Coolant and chips mustn't get into the side of our robot track, so each beam needs a cover on its outside.

The beam is a 220 mm square tube, 5,985 mm long. Measure from its centre, outward and up. A 40 mm thick carriage plate runs the full length above it. The plate's edge is 65 mm outward and its top is 245 mm up; it must never touch the cover. The robot's base stands on the plate and, on one side of the track, reaches 16 mm outward; it mustn't touch the cover either. Lifting lugs on the beam's outer face end 6 mm up. At one end a splice lug stands on the same face, but above 15 mm it leaves a 10 mm gap to the beam.

There is no load beyond a knock from a boot. The cover has to come off for work on the rail, with the carriage left in place. 160 a year.

A cover nearly 6 m long should be one piece with one bend. It is 3 mm S235 sheet, laser-cut, folded and painted, 5,983 mm long to leave a little play at the ends.

The upright lies flat on the beam's outer face. It starts 23 mm up, clear of the lifting lugs, and passes through the 10 mm gap behind the splice lug. It ends at 258 mm, where a 93 mm lip turns inward. The lip overlaps the carriage's edge by 45 mm and stays 10 mm above it, so drips from the side have no straight way in. Its edge lies 20 mm outward, which leaves 4 mm to the robot's base, so the lip can't be any wider.

Seven M6 screws, 950 mm apart, hold it near its lower edge, where they can be reached from outside. Only the middle hole is round. The other six are slots 11 mm long, which allow 2.5 mm of error either way over the 5.7 m row.

The part in CadQuery (millimetres):

```python
"""Side cover."""

import cadquery as cq

TRACK_LENGTH, TRACK_HALF, TRACK_TOP = 12000, 548, 553
END_T = 15
SECTION = TRACK_LENGTH / 2 - END_T
BEAM = 220
BEAM_X = 435
BEAM_Z = 295
COVER_LOW, COVER_LIP, COVER_T = 318, 93, 3
COVER_SLOT = 11  # the middle screw places a cover; its other holes are slotted along the track
COVER_BEND = 3  # inside radius
SCREW_CLEARANCE = 6.6  # M6


def row(count, pitch):
    return [(k - (count - 1) / 2) * pitch for k in range(count)]


x, low, top = TRACK_HALF - BEAM_X, COVER_LOW - BEAM_Z, TRACK_TOP - BEAM_Z

# The folded sheet
cover = (
    cq.Workplane("XZ")
    .polyline([
        (x, low),
        (x, top),
        (x - COVER_LIP, top),
        (x - COVER_LIP, top - COVER_T),
        (x - COVER_T, top - COVER_T),
        (x - COVER_T, low),
    ])
    .close()
    .extrude(SECTION / 2 - 1, both=True)
)
cover = cover.edges("|Y and >X and >Z").fillet(COVER_BEND + COVER_T)
cover = cover.edges(cq.selectors.NearestToPointSelector((x - COVER_T, 0, top - COVER_T))).fillet(COVER_BEND)

# Screw holes
screw_plane = cq.Workplane("YZ", origin=(BEAM / 2, 0, 45))
middle_hole = screw_plane.circle(SCREW_CLEARANCE / 2).extrude(COVER_T)
slots = (
    screw_plane
    .pushPoints([(y, 0) for y in row(7, 950) if abs(y) > 1])
    .slot2D(COVER_SLOT, SCREW_CLEARANCE)
    .extrude(COVER_T)
)

result = cover.cut(middle_hole).cut(slots)
```
